- Guides one side of a sprung safety bumper and limits its travel to 10 mm.
- Datum: front face of a plain polymer-lined bush, bore 12.06 mm, which runs 30 mm back from there.
- The bumper's 3 mm steel plate has its inner face 28 mm in front, with a 9.6 mm hole. It must be free to rock about 2° when only one end is hit.
- A coil spring, 16.2 mm inside, sits between bush and plate and needs guiding. It pushes with 12 to 25 N.
- The pin must not come out forwards.
- A castor swivels 17 mm behind the bush; keep clear of it with the bumper pressed in.
- Floor dust and damp mopping. 600 a year.

One turned pin does four jobs here: slide, stop, spring guide and bumper mount. Stainless 303 turns well and needs no coating, which would eat into the 0.06 mm of play in the bush.

From the back, the pin has a 12 mm stem, a 15 mm shoulder and a 9 mm spigot.

- The shoulder starts 9.4 mm in front of the bush, so the pin stops after 9.4 mm. The plate takes up its 0.6 mm of lengthwise play first, so the bumper moves 10 mm. With a shoulder that starts at 10 mm it would move 10.6 mm, 0.6 too far. The shoulder also guides the spring, with 0.6 mm of play all round.
- The spigot is 3.6 mm long for a 3 mm plate. With 0.6 mm of play lengthwise and across, the bumper can rock.
- An M6 thread, 14 deep, takes the retaining screw. Most of it lies in the thicker shoulder.
- A groove right behind the bush takes a DIN 6799 clip.

The tail ends 5 mm behind the bush, and 14.4 mm when pressed in, which leaves 2.6 mm to the castor.

The model, in FreeCAD:

```python
"""Bumper pin. Its shoulder guides the spring and ends the travel."""

import math
import FreeCAD as App
import Part
from FreeCAD import Vector

NOSE_X = 460
BUMPER_X = 497
BUMPER_T = 3
PIN_D = 12
BUMP = 10
PIN_SHOULDER_D = 15
PIN_BUSH_L = 30
PIN_BUSH_FLANGE = 6
PIN_SPIGOT, PIN_PLAY = 9, 0.6  # the play lets the bumper rock when only one end is hit
THREAD = {3: 0.5, 4: 0.7, 5: 0.8, 6: 1, 8: 1.25, 10: 1.5}


def revolved(profile):
    """A body of revolution about z, from (radius, z) points."""
    points = [Vector(r, 0, z) for r, z in profile]
    section = Part.Face(Part.makePolygon([*points, points[0]]))
    return section.revolve(Vector(0, 0, 0), Vector(0, 0, 1), 360)


def stepped(z, *steps, lead=0.5):
    """A turned shaft from z upward through (diameter, length) steps, with a lead-in on every outer corner."""
    profile, sizes = [(0, z)], [0, *(d for d, _ in steps), 0]
    for before, (d, length), after in zip(sizes, steps, sizes[2:]):
        r, edge = d / 2, lambda other: min(lead, (d - other) / 4)
        profile += [(r - edge(before), z), (r, z + edge(before))] if d > before else [(r, z)]
        z += length
        profile += [(r, z - edge(after)), (r - edge(after), z)] if d > after else [(r, z)]
    return revolved([*profile, (0, z)])


def tapped(size, z, depth):
    """Blind tapped hole down from z: the thread, three pitches of core hole, and the drill's point."""
    core, deep = round(size - THREAD[size] + 0.01, 1), depth + 3 * THREAD[size]
    point = core / 2 / math.tan(math.radians(59))
    return revolved([
        (0, z),
        (size / 2, z),
        (size / 2, z - depth),
        (core / 2, z - depth),
        (core / 2, z - deep),
        (0, z - deep - point),
    ])


BUMPER_GAP = BUMPER_X - BUMPER_T - NOSE_X - PIN_BUSH_FLANGE


def pin_ends(pin, length):
    """The groove takes a DIN 6799 clip, and a screw in the far end holds the bumper. z = 0 is the bush's front face."""
    groove = revolved([(5, -PIN_BUSH_L), (7, -PIN_BUSH_L), (7, -PIN_BUSH_L - 1.3), (5, -PIN_BUSH_L - 1.3)])
    return pin.cut(groove).cut(tapped(6, length, 14))


# the bumper takes up its play before the pin moves, so the pin's own travel is shorter by that much
pin = stepped(-PIN_BUSH_L - 5, (PIN_D, PIN_BUSH_L + 5 + BUMP - PIN_PLAY), (PIN_SHOULDER_D, BUMPER_GAP - BUMP), (PIN_SPIGOT, BUMPER_T + PIN_PLAY), lead=0.3)
pin = pin_ends(pin, BUMPER_GAP + BUMPER_T)

result = pin
Part.show(result)
```
